The electronics on a crawler's deck sit under a see-through hood. We need its rear wall, through which all the cables enter.

1. The hood is two boxes, cemented together one behind the other. The rear one, which this wall closes, is 248 mm wide and its top is 145 mm above the deck, lid included. The lid is 5 mm thick and lies on top of the walls.
2. The side walls butt against this wall's inner face.
3. Below it runs a sponge strip 5 mm wide, squeezed to 1.4 mm.
4. Cables pass through two split rubber inserts, centred 69 mm either side of the middle. Each is 52 mm wide and 24 mm high from the wall's lower edge, with 3 mm corners and a groove for a 5 mm wall.
5. The hood is lifted off with the cables still plugged in.
6. Drips and rust dust must stay out. Five a year.

The cables have to stay in place when the hood goes up, so the openings can't be closed holes. They are two notches, open at the lower edge: the wall drops over the inserts from above, and their grooves seal on it.

The wall is one flat pane of 5 mm clear acrylic, cut to shape with both notches in the same pass. Five millimetres fills the inserts' groove and covers the sponge strip's full width. It also gives edges broad enough to cement, so the wall needs no screws or frame.

The height is 145 − 5 − 1.4 = 138.6 mm, which leaves room for the lid above and the squeezed strip below. The pane runs the full 248 mm, and the side walls are cemented to its inner face. The notches are 52 x 24 mm with 3 mm corners, to match the inserts; round corners also spare the acrylic a sharp notch where cracks could start.

The model, in build123d:

```python
"""Rear wall of the hood's rear box, drawn lying flat: its outer face is z = 0, and its lower edge is y = 0, which stands 1.4 mm above the deck."""

from build123d import *

pane_t = 5
gasket_gap = 1.4
front_box_l = 78
front_box_w = 290
front_box_h = 158
rear_box_l, rear_box_w, rear_box_h = 155, 248, 145
pass_w, pass_h = 124, 24  # the opening between the boxes
comb_y = 69
comb_w = 52
comb_h = 24
comb_lip = 3
SIDES = (-1, 1)


def prism(sketch, z0, z1, mode=Mode.ADD):
    extrude(Pos(0, 0, z0) * sketch, amount=z1 - z0, dir=(0, 0, 1), mode=mode)


def pane_outline(width, height, notches=()):
    with BuildSketch() as outline:
        Rectangle(width, height, align=(Align.CENTER, Align.MIN))
        for x, w, h in notches:
            with Locations((x, 0)):
                RectangleRounded(w, 2 * h, comb_lip, mode=Mode.SUBTRACT)
    return outline.sketch


front_pane_h, rear_pane_h = front_box_h - pane_t - gasket_gap, rear_box_h - pane_t - gasket_gap
panes = {
    "front box face": (front_box_w, front_pane_h),
    "front box back": (front_box_w, front_pane_h, [(0, pass_w, pass_h)]),
    "front box end": (front_box_l - 2 * pane_t, front_pane_h),
    "front box lid": (front_box_w, front_box_l),
    "rear box face": (rear_box_w, rear_pane_h, [(0, pass_w, pass_h)]),
    "rear box back": (rear_box_w, rear_pane_h, [(side * comb_y, comb_w, comb_h) for side in SIDES]),
    "rear box end": (rear_box_l - 2 * pane_t, rear_pane_h),
    "rear box lid": (rear_box_w, rear_box_l),
}
name = "rear box back"

with BuildPart() as sheet:
    prism(pane_outline(*panes[name]), 0, pane_t)

result = sheet.part
```
